The wiping cloth of a window cleaning robot sits on a plate that must follow it as it wears, 1.2 mm each way from the middle position. From the robot's centre on the glass (mm), the cloth's back is at z 4.5, held by four 120 x 10 strips, 2.5 thick; the cloth must also seal round a central tub 187 square. Above is a flat ledge at z 12, on which a glued rubber lip with a 2 mm wide foot seals. Eight guides, 5.6 in bore and ending at z 23.5, are at (±112, ±46) and (±58, ±112), each with a 7 mm spring that presses 1.7 N at 12 long from z 9. Round towers 21.7 across fill the corners at (±107.5, ±107.5), and a driver must reach screws at (±112, ±66) and (±84, ±112). At (-24, -114.5) a 5 mm steel pin comes down through the ledge to z 10.2, with a 9 mm clip on it from z 11.2 to 11.9. The robot is 245 square; wet use, 30,000 a year.

Only about 15 N presses on it, so stiffness and flatness matter more than strength: a 2 mm ABS web with upright rims.

It measures 242 mm, to wipe close to a frame, and its corners are cut back 25.5 mm to clear the towers. Round the window runs a land 11.5 mm wide on which the cloth seals. Between it and a 3 mm lip at the outer edge the face is 2.5 mm deeper, so the strips don't hold the cloth off the land. On the back a trough takes the lip's foot.

Eight pins, 4.6 mm thick, rise through the guides with 0.5 mm a side, so they run free even if the two mouldings shrink differently. They end at z 24.7, and a washer-headed screw in each stops the plate after 1.2 mm one way; the rims meet the ledge after 1.2 mm the other way. Eight holes of 7.6 mm let the driver through, and a ninth makes room for the steel pin's end, which the web would otherwise touch at the top of its travel.

The pin's clip is only 0.4 mm from the line of the outer rim, and the guides let the plate shift 0.45 mm, since draft makes the pins 4.7 mm thick at the guides' lower ends, so an unbroken rim could catch under the clip after 0.4 mm of its 1.2 mm rise. The rim is therefore cut down to the web beside the clip, for 12 mm from x -30 to x -18. At the top of its travel the web there is at z 10.2, still 1 mm below the clip.

The model, in FreeCAD:

```python
"""Pad plate. Carries the cloth, and floats on eight pins. Its rims stop it at the ledge, and the screws in its pins the other way."""

import math
import FreeCAD as App
import Part
from FreeCAD import Vector

WALL, THIN, RIB = 2, 1.6, 1.2
DRAFT, FINE = 1, 0.6  # degrees; fine on ribs and in bores
BIG, SMALL = 2.9, 2.2  # thread-forming screws
PILOT = {BIG: 2.3, SMALL: 1.75}
RECESS = {BIG: 6.4, SMALL: 5}
PILOT_DEPTH = {BIG: 9, SMALL: 7}
LEAD_IN = 0.3
SEAM_Z = 14
SHELL_SCREWS = [(sx * x, sy * y) for x, y in ((112, 66), (84, 112)) for sx in (1, -1) for sy in (1, -1)]
LEDGE_Z = SEAM_Z - WALL
TUB, TUB_R = (187, 187), 16  # the low floor inside the pad
ROPE_PIN_AT = (-24, -114.5)
CLIP_GAP = 12  # length of the gap in the outer rim, beside the clip on the steel pin
PAD, PAD_R, PAD_NOTCH_D = 242, 4, 24
PAD_SEAT_Z = 4.5
PAD_FLOAT = 1.2
WINDOW, WINDOW_R = (TUB[0] + 2, TUB[1] + 2), TUB_R + 1
TAPE = (120, 10, 2.5)
PLATE_Z, LAND_W, PLATE_LIP_W = PAD_SEAT_Z + TAPE[2], 11.5, 3  # the cloth seals on the land round the window
PLATE_TOP, TROUGH_Z = PLATE_Z + WALL, PAD_SEAT_Z + WALL
PAD_PINS = [(sx * x, sy * y) for x, y in ((112, 46), (58, 112)) for sx in (1, -1) for sy in (1, -1)]
PAD_PIN_D = 4.6
PAD_GUIDE_TOP = 23.5
PROBE_XY = 107.5


def lean(height, draft=DRAFT):
    return abs(height) * math.tan(math.radians(draft))


def plan(width, length, r=0, spot=(0, 0)):
    """The corners of a rectangle, counterclockwise, each as (x, y, radius)."""
    return [(spot[0] + sx * width / 2, spot[1] + sy * length / 2, r) for sx, sy in ((1, 1), (-1, 1), (-1, -1), (1, -1))]


def section(outline, z, inset=0):
    """The wire of a square-cornered outline at height z, moved inward by the inset."""
    points = [Vector(x, y, z) for x, y, r in outline]
    bends = []
    for i, point in enumerate(points):
        back = (points[i - 1] - point).normalize()
        ahead = (points[(i + 1) % len(points)] - point).normalize()
        turn = round(ahead.cross(back).z)  # 1 at outer corners, -1 at inner ones
        r = max(outline[i][2] - turn * inset, 0)
        corner = point + (back + ahead) * (turn * inset)
        middle = corner + (back + ahead) * (r * (1 - math.sqrt(0.5)))
        bends.append((corner + back * r, middle, corner + ahead * r, r))
    edges = []
    for i, (start, middle, end, r) in enumerate(bends):
        edges.append(Part.LineSegment(bends[i - 1][2], start).toShape())
        if r > 0:
            edges.append(Part.Arc(start, middle, end).toShape())
    return Part.Wire(edges)


def pull(outline, z0, z1, draft=DRAFT):
    """Extrudes an outline from z0 to z1; it narrows toward z1 by the draft."""
    if draft:
        return Part.makeLoft([section(outline, z0), section(outline, z1, lean(z1 - z0, draft))], True, True)
    return Part.Face(section(outline, z0)).extrude(Vector(0, 0, z1 - z0))


def rounds(spots, d, z0, z1, draft=DRAFT):
    """Round bosses or cores from z0 to z1, d across at z1 and wider toward z0 by the draft."""
    height, way = abs(z1 - z0), Vector(0, 0, math.copysign(1, z1 - z0))
    if draft:
        return [Part.makeCone(d / 2 + lean(height, draft), d / 2, height, Vector(x, y, z0), way) for x, y in spots]
    return [Part.makeCylinder(d / 2, height, Vector(x, y, z0), way) for x, y in spots]


def pilots(spots, screw, z0, z1):
    """Cores of the holes for thread-forming screws, which enter at z0."""
    cores = rounds(spots, PILOT[screw] - 2 * lean(z1 - z0, FINE), z0, z1, FINE)
    return cores + rounds(spots, PILOT[screw] - 0.1, z0, z0 + math.copysign(LEAD_IN, z1 - z0), 45)


WELL_D = RECESS[BIG] + 0.6


def pad_outline(inset=0):
    """A square whose corners are notched for the round towers."""
    notch = PAD - 2 * PROBE_XY + PAD_NOTCH_D + 2 * inset
    far, near = PAD / 2 - inset, PAD / 2 - notch / 2
    corners = [
        (far, near, PAD_R - inset),
        (near, near, PAD_NOTCH_D / 2 + inset),
        (near, far, PAD_R - inset),
    ]
    return [(x * c - y * s, x * s + y * c, r) for c, s in ((1, 0), (0, 1), (-1, 0), (0, -1)) for x, y, r in corners]


def window_outline(grow=0):
    return plan(WINDOW[0] + 2 * grow, WINDOW[1] + 2 * grow, WINDOW_R + grow)


rim_z, pin_z = LEDGE_Z - PAD_FLOAT, PAD_GUIDE_TOP + PAD_FLOAT
plate = pull(pad_outline(), PAD_SEAT_Z, rim_z)
plate = plate.cut(pull(pad_outline(THIN), rim_z, PLATE_TOP, 0))
plate = plate.cut(pull(plan(CLIP_GAP, 4 * THIN, spot=(ROPE_PIN_AT[0], -PAD / 2)), rim_z, PLATE_TOP))  # the rim would catch under the clip here
land = pull(window_outline(LAND_W), PAD_SEAT_Z, PLATE_Z, 0)
plate = plate.cut(pull(pad_outline(PLATE_LIP_W), PAD_SEAT_Z, PLATE_Z, 0).cut(land))  # room for the tapes
plate = plate.cut(pull(window_outline(LAND_W - WALL), PLATE_TOP, TROUGH_Z, 0))  # trough for the seal
plate = plate.fuse(pull(window_outline(RIB + 0.2), TROUGH_Z, rim_z))
plate = plate.cut(pull(window_outline(0.1), rim_z, PAD_SEAT_Z))
plate = plate.fuse(rounds(PAD_PINS, PAD_PIN_D, PLATE_TOP, pin_z, FINE)).removeSplitter()
plate = plate.makeChamfer(LEAD_IN, [e for e in plate.Edges if e.BoundBox.ZMin > pin_z - 0.01])
plate = plate.cut(pilots(PAD_PINS, SMALL, pin_z, pin_z - PILOT_DEPTH[SMALL]))
plate = plate.cut(rounds(PAD_PINS, PAD_PIN_D - 2.6, PLATE_Z, pin_z - PILOT_DEPTH[SMALL] - THIN))
plate = plate.cut(rounds([*SHELL_SCREWS, ROPE_PIN_AT], WELL_D + 0.6, PLATE_Z, PLATE_TOP, 0))  # for the driver, and for the steel pin's end

result = plate
Part.show(result)
```
